- Hinges a steel mark to the arm of a pistol target, and comes out with simple hand tools when the mark is worn.
- Datum: the left outer face of the mark's fork. The fork is 21.95 mm wide overall, and thick stock and paint can add 1.2 mm.
- From the datum the pin crosses a 6.35 mm lug, a 9.25 mm gap that holds a 7.94 mm arm, and a second 6.35 mm lug. All holes are 8.6 mm, 8.4 when painted.
- Peak load 37 kN across the pin, from the arm against both lugs.
- The mark rocks 5° on it, and the pin must never clamp the fork.
- Free space of 50 mm on either side.
- Rain, mud, repeated shock.
- Yearly need: 20,000.

The arm pulls against two lugs, so two sections share the load: 37,000 / (2 × 113.1) = 164 MPa of shear in a 12 mm pin. Bending comes on top, and that needs hardened steel. I use 23MnB4 at 38 HRC, where shear yield is about 600 MPa, with zinc plating against rain. With the load spread evenly over each hole, the moment is 18,500 × (6.35 / 2 + 0.655 + 7.94 / 4) = 107,600 N mm, which makes 2,140 MPa in an 8 mm pin, twice the 1,040 MPa or so at which this steel yields. A 10 mm pin still sees 1,096 MPa. So the shank is 12 mm, which brings the stress down to 634 MPa. It doesn't pass the 8.6 mm holes of the brief, so I ask the designers of arm and lugs for 12.6 mm holes, 12.4 when painted. Bending of the 12 mm pin is still to be tested.

A threaded end could clamp the fork and would weaken the section, so the shank is plain, with a head at one end and a groove for a standard 12 mm circlip at the other. Circlip pliers are all it takes to remove it while it is straight. The groove, 11.5 mm in diameter and 1.1 mm wide, starts 23.55 mm from the head. That is 1.6 mm beyond the nominal fork, so a thick, painted one still fits, and all three holes see the full 12 mm.

The 18 mm domed head is formed from wire in one blow and the groove is rolled, which suits 20,000 a year. A 0.6 mm chamfer leads the 26 mm shank in.

CAD program (OpenSCAD, mm):

```openscad
// Hinge pin. Origin under the head, the shank down -z.

$fn = 96;

LUG_T = 6.35;
FORK_GAP = 9.25;
FORK_W = FORK_GAP + 2 * LUG_T;
PIN_D = 12;
PIN_L = 26;
PIN_CHAMFER = 0.6;
PIN_PLAY = 1.6;                 // end play, with room for thick lugs and their coat
HEAD_D = 18;
HEAD_H = 3;
HEAD_RIM = 0.7;
UNDER_HEAD_R = 0.2;
GROOVE_D = 11.5;                // for the circlip
GROOVE_W = 1.1;
GROOVE_AT = FORK_W + PIN_PLAY;

// the head's dome is a sphere centred on the pin's axis
DOME_H = HEAD_H - HEAD_RIM;
DOME_R = (pow(HEAD_D / 2, 2) + pow(DOME_H, 2)) / (2 * DOME_H);
DOME_ANGLE = asin(HEAD_D / 2 / DOME_R);
DOME_STEPS = 24;
FILLET_STEPS = 12;

module pin() {
    rotate_extrude()
        polygon(concat(
            [
                [0, -PIN_L],
                [PIN_D / 2 - PIN_CHAMFER, -PIN_L],
                [PIN_D / 2, -PIN_L + PIN_CHAMFER]
            ],
            [for (i = [0 : FILLET_STEPS])
                let (a = 180 - 90 * i / FILLET_STEPS)
                [PIN_D / 2 + UNDER_HEAD_R * (1 + cos(a)), UNDER_HEAD_R * (sin(a) - 1)]],
            [[HEAD_D / 2, 0]],
            [for (i = [0 : DOME_STEPS])
                let (a = DOME_ANGLE * (1 - i / DOME_STEPS))
                [DOME_R * sin(a), HEAD_H - DOME_R * (1 - cos(a))]]
        ));
}

module groove() {
    translate([0, 0, -GROOVE_AT - GROOVE_W])
        linear_extrude(GROOVE_W)
            difference() {
                circle(r = PIN_D);
                circle(d = GROOVE_D);
            }
}

difference() {
    pin();
    groove();
}
```
